Between the flight board and the cover of a small drone, one part holds the video recorder and transmitter. Positions are in mm from the machine's centre, z upward from its underside.
- Below: four posts, 2.6 in diameter, tops at z = 26, 18.0 from centre on the x and y axes. Each takes a 1.4 × 5 screw. Soft grommets round the posts must be held down at z = 25.5.
- Above: a 27 square recorder board, 1 thick, corner forward, underside at z = 32. Its holes are 14.1 from centre on the same axes, for 1.4 × 5 screws. A card socket hangs 1.6 beneath it.
- Between them: a transmitter 16 × 14, 2.8 high with its tape. Its aerial's plug stands 3.2 high, beside the card socket and under parts that hang 1.0 from the recorder.
- Sides: the cover's legs bear at x = ±22.3 and screw in along x at y = 0, z = 28.3, with 1.4 × 4 screws whose heads seat at x = ±23.8; longer ones would meet the heads of the post screws. A knock on the cover can put 20 N down on one of them.
- The plug of the recorder's menu lead, 3.6 × 2.4, is parked here in flight and pulled out on the bench.
- 20,000 pieces a year.

Small screws, thin standoffs and a knock on the side lugs call for a tough plastic, so this is moulded in nylon.

The base is a 1 mm square frame, corner forward, with its underside at z = 26.2. Two windows lighten it and leave a 6 mm shelf for the transmitter's tape. At each post a shallow cup, bored 2.8 mm, drops over the top and holds the grommet at 25.5.

Standoffs rise from 27.2 to 32. The transmitter's top is at 30.0 and the card socket's underside at 30.4, so they clear by 0.4 mm. The aerial's plug reaches 30.4 under parts at 31.0, which leaves 0.6 mm. The standoffs are 3 mm thick with a 1.1 mm pilot, and a low rim ties them together.

The side lugs carry the cover. At the root of a lug, 2.8 mm in from the load, 20 N bends a section about 3.6 × 1.7 mm: 56 N·mm/1.7 mm³ = 33 MPa. Moist nylon yields near 45. A small pocket beside the rim grips the parked plug. A plain pocket 2.36 mm wide can't be relied on to hold the 2.4 mm plug: a moulded pocket varies by about ±0.05 mm, so the 0.04 mm of grip can vanish. The pocket is therefore 3.8 × 2.6 mm, with a pointed crush rib 0.2 mm high on each long side; the 2.2 mm between the ribs grips by 0.2 mm, and still by 0.15 mm in the widest pocket. The plug must also pull out on the bench, so the ribs are only 1 mm long. The plug flattens each crest to a strip 0.2 mm wide, and with a friction of 0.25 it slides at about 2 × 0.25 × 0.2 mm² × 45 MPa = 4.5 N.

The part in CadQuery (millimetres):

```python
"""Recorder carrier."""

import math
import cadquery as cq

BOARD_HOLES = 25.5  # the square of a whoop flight board
POST_AT = BOARD_HOLES / math.sqrt(2)
POST_D = 2.6
POST_TOP = 26
POST_LEAD_IN = 0.2
PILOT_D, PILOT_DEPTH, CLEAR_D = 1.1, 4.2, 1.6  # for 1.4 mm thread-forming screws
LEG_Z = 28.3
LUG_X = 22.3
BOARD_T = 1
BOARD_Z = 23.3
GROMMET_FLANGE = 1.2
CARRIER_Z, CARRIER_T, CARRIER_W, FOOT_D, STANDOFF_D, LUG_D = 26.2, 1, 2, 4.6, 3, 2.8
FOOT_Z, FOOT_PLAY, RIM_T, RIM_H = BOARD_Z + BOARD_T + GROMMET_FLANGE, 0.2, 0.9, 1.3  # each foot is a cup over its post
MENU_L, MENU_W, MENU_PARK = 3.6, 2.4, (-6, 14.3)  # the two-pin PicoBlade plug of the menu lead, and its pocket on the carrier
MENU_PLAY, MENU_GRIP, CRUSH_W = 0.2, 2.2, 0.4  # the pocket's play, the gap between its two crush ribs, and the side of a rib, which is a square set on its corner
SHELF_W, CARRIER_WINDOW = 6, (4.6, 15)
RECORDER_HOLES = 20
RECORDER_Z = 32


def turned(profile):
    """A body of revolution about z from its (radius, z) corners."""
    return cq.Workplane("XZ").polyline(profile).close().revolve(360, (0, 0, 0), (0, 1, 0))


def carrier_lug(side):
    """The hole for a leg's screw."""
    return (
        cq.Workplane("YZ", origin=(side * LUG_X, 0, LEG_Z))
        .circle(PILOT_D / 2)
        .extrude(-side * (LUG_X - POST_AT - 1.45))
    )


def rim_block(width, top_width):
    """A square block as high as the rim, with leaning sides."""
    return (
        cq.Workplane(park)
        .workplane(offset=CARRIER_T)
        .rect(width, width)
        .workplane(offset=RIM_H)
        .rect(top_width, top_width)
        .loft(ruled=True)
    )


top, reach = CARRIER_Z + CARRIER_T, RECORDER_HOLES / math.sqrt(2)
park = cq.Plane(origin=(0, 0, CARRIER_Z), xDir=(1, 1, 0), normal=(0, 0, 1))
base = cq.Plane(origin=(0, 0, CARRIER_Z))

# the transmitter's shelf stays between two windows
windows = (
    cq.Workplane(park)
    .rarray(1, SHELF_W + CARRIER_WINDOW[0], 1, 2)
    .rect(CARRIER_WINDOW[1], CARRIER_WINDOW[0])
    .extrude(CARRIER_T)
    .edges("|Z")
    .fillet(2)
)
feet = (
    cq.Workplane(base)
    .polarArray((reach + POST_AT) / 2 - 0.2, 0, 360, 4)
    .slot2D(POST_AT - reach + FOOT_D + 0.4, FOOT_D)
    .extrude(CARRIER_T)
)
lugs = cq.Workplane(base).rarray(2 * LUG_X - 3, 1, 2, 1).rect(3, LUG_D).extrude(CARRIER_T)
carrier = (
    cq.Workplane(park)
    .rect(RECORDER_HOLES + CARRIER_W, RECORDER_HOLES + CARRIER_W)
    .extrude(CARRIER_T)
    .cut(windows)
    .union(feet)
    .union(lugs)
)

cup = (POST_D + FOOT_PLAY) / 2
foot_cup = turned([(cup + POST_LEAD_IN, 0), (FOOT_D / 2 - 0.1, 0), (FOOT_D / 2 - 0.05, CARRIER_Z - FOOT_Z), (0, CARRIER_Z - FOOT_Z), (0, POST_TOP - FOOT_Z), (cup, POST_TOP - FOOT_Z), (cup, POST_LEAD_IN)]).val()
carrier = carrier.union(
    cq.Workplane("XY", origin=(0, 0, FOOT_Z))
    .polarArray(POST_AT, 0, 360, 4)
    .eachpoint(lambda loc: foot_cup.moved(loc), True)
)

# a rim from standoff to standoff, and the pocket in which the menu plug is parked
lean = 2 * RIM_H * math.tan(math.radians(2))
rim = rim_block(RECORDER_HOLES + RIM_T, RECORDER_HOLES + RIM_T - lean).cut(
    rim_block(RECORDER_HOLES - RIM_T, RECORDER_HOLES - RIM_T + lean)
)
bridge = (
    cq.Workplane(park)
    .center(MENU_PARK[0], (MENU_PARK[1] + RECORDER_HOLES / 2) / 2)
    .rect(MENU_L, MENU_PARK[1] - RECORDER_HOLES / 2)
    .extrude(CARRIER_T)
)
pocket_wall = (
    cq.Workplane(park)
    .center(*MENU_PARK)
    .rect(MENU_L + 2 * RIM_T, MENU_W + 2 * RIM_T)
    .extrude(CARRIER_T + RIM_H)
    .edges("|Z")
    .fillet(RIM_T)
)
pocket = (
    cq.Workplane(park)
    .center(*MENU_PARK)
    .rect(MENU_L + MENU_PLAY, MENU_W + MENU_PLAY)
    .extrude(CARRIER_T + RIM_H)
)
# crush ribs grip the plug at the foot of the pocket
ribs = (
    cq.Workplane(park)
    .center(*MENU_PARK)
    .rarray(1, MENU_GRIP + CRUSH_W * math.sqrt(2), 1, 2)
    .polygon(4, CRUSH_W * math.sqrt(2))
    .extrude(CARRIER_T)
)
carrier = carrier.union(rim).union(bridge).union(pocket_wall).cut(pocket).union(ribs)

standoff = cq.Solid.makeCone(STANDOFF_D / 2 + 0.1, STANDOFF_D / 2, RECORDER_Z - top)
carrier = carrier.union(
    cq.Workplane("XY", origin=(0, 0, top))
    .polarArray(reach, 0, 360, 4)
    .eachpoint(lambda loc: standoff.moved(loc), True)
)

for side in (1, -1):
    lug = cq.Workplane("YZ", origin=(side * LUG_X, 0, LEG_Z))
    length = -side * (LUG_X - POST_AT - 1.45)
    carrier = (
        carrier.union(lug.circle(LUG_D / 2).extrude(length))
        .union(
            cq.Workplane("YZ", origin=(side * LUG_X, 0, (LEG_Z + top) / 2))
            .rect(LUG_D, LEG_Z - top)
            .extrude(length)
        )
        .cut(carrier_lug(side))
    )

carrier = (
    carrier.copyWorkplane(cq.Workplane("XY", origin=(0, 0, RECORDER_Z)))
    .polarArray(reach, 0, 360, 4)
    .hole(PILOT_D, PILOT_DEPTH + 0.4)
    .copyWorkplane(cq.Workplane("XY", origin=(0, 0, top)))
    .polarArray(POST_AT, 0, 360, 4)
    .hole(CLEAR_D, top - POST_TOP)
)

result = carrier
```
